The payload rails of a small robot end in open, sawn aluminium sections, 40 mm wide and 15 mm high, which catch straps and sleeves. This part closes one end; there are four on each robot, or 1,200 a year. It stands on a flat 2 mm deck that goes on for 31.3 mm beyond the rail's end before it bends down. On the robot's outer side the flat ends 4 mm inside the rail's side, where the deck bends down with an outer radius of 4 mm. One 2.9 × 9.5 mm tapping screw holds it from below, through a hole in the deck on the rail's centreline, 7 mm from the rail's end. The cap is fitted before the rail and must not turn on its single screw afterwards. It carries no payload, only knocks.

Straps should slide over the rail's end, so the cap is a wedge. It starts at the rail's full 40 × 15 mm, stays level for 4.5 mm and then falls to 1 mm at the tip. It is 30.5 mm long and ends on the flat of the deck. Its outer side wall hangs over the deck's side bend, as the rail's edge does, with a gap of 0.7 mm at the wall's inside and 4 mm at its outside. The last 4 mm of the two end walls hang there too; the rest and the boss stand on the flat. At the tip this leaves an open corner, and a strap or sleeve that comes along the deck's edge can catch under it, so the cap as drawn misses its purpose there. From the end of the level part, both sides must run in by 4 mm toward the tip, as one cap serves all four places; the room inside follows them, and the notch becomes 8 mm narrower. The tip then stands on the flat, and where the gap under the side wall reaches 1 mm, 17 mm from the tip, the roof has already lifted the strap by 10 mm.

At 1,200 a year a small mould pays, and ABS stands knocks. The shell is 1.8 mm thick and open below, with 1 degree of draft and rounded inside corners.

A boss 6.5 mm from the inner face takes the tapping screw. After the deck's 2 mm, 7.5 mm of the screw are left; its point takes about 2.5 mm of that, so some 5 mm of full thread grip. The pilot hole is 11.4 mm deep, so the screw can't bottom. The inner face stands 0.5 mm from the sawn end. If the cap starts to turn, its 40 mm wide face meets the rail at once, so one screw is enough. The tip has a shallow notch.

The part in build123d (millimetres):

```python
"""Rail cap."""

import math
from build123d import *

RAIL_W = 40
RAIL_H = 15
CAP_L, CAP_FLAT, CAP_TIP, CAP_WALL, CAP_NOTCH = 30.5, 4.5, 1, 1.8, (3, 22)
CAP_FILLET, CAP_BOSS_FILLET = 1, 0.5  # inside corners, and the root of the screw boss
CAP_SCREW_X, CAP_SCREW_DEPTH = 6.5, 11.4  # from below; the rail's end keeps the cap straight
UP = (Align.CENTER, Align.CENTER, Align.MIN)


def along(half):
    """An outline from its half at +y."""
    return [*half, *[(x, -y) for x, y in reversed(half) if y]]


def above_rim(edges):
    """The edges of a moulding's room that reach above its parting at z = 0."""
    return edges.filter_by(lambda edge: edge.bounding_box().max.Z > 0.1)


def cap_body(inset=0.0):
    """The wedge of a rail cap, or the room in it. x runs away from the rail and starts at the cap's inner face, 0.5 mm from the rail's end; the deck is at z = 0."""
    slope = (RAIL_H - CAP_TIP) / (CAP_L - CAP_FLAT)
    drop = inset * math.hypot(1, slope)
    length = CAP_L - (CAP_NOTCH[0] + inset if inset else 0)
    with BuildPart() as body:
        with BuildSketch():
            with Locations(((inset + length) / 2, 0)):
                Rectangle(length - inset, RAIL_W - 2 * inset)
            if not inset:
                Polygon(*along([(CAP_L + 1, CAP_NOTCH[1] / 2 + CAP_NOTCH[0] + 1), (CAP_L - CAP_NOTCH[0], CAP_NOTCH[1] / 2)]), align=None, mode=Mode.SUBTRACT)
        extrude(amount=RAIL_H - inset, taper=1)
        split(bisect_by=Plane((CAP_FLAT, 0, RAIL_H - drop), z_dir=(slope, 0, 1)), keep=Keep.BOTTOM)
    return body.part


with BuildPart() as cap:
    add(cap_body())
    with BuildPart(mode=Mode.SUBTRACT) as room:
        add(cap_body(CAP_WALL))
        fillet(above_rim(room.edges()), CAP_FILLET)
        with Locations((CAP_SCREW_X, 0)):
            Cone(2.9, 3.1, RAIL_H, align=UP, mode=Mode.SUBTRACT)  # screw boss
        fillet(above_rim(room.faces().filter_by(GeomType.CONE).edges()).filter_by(GeomType.LINE, reverse=True), CAP_BOSS_FILLET)
    with Locations((CAP_SCREW_X, 0)):
        Cone(1.2, 1.1, CAP_SCREW_DEPTH, align=UP, mode=Mode.SUBTRACT)  # pilot of the tapping screw

result = cap.part
```
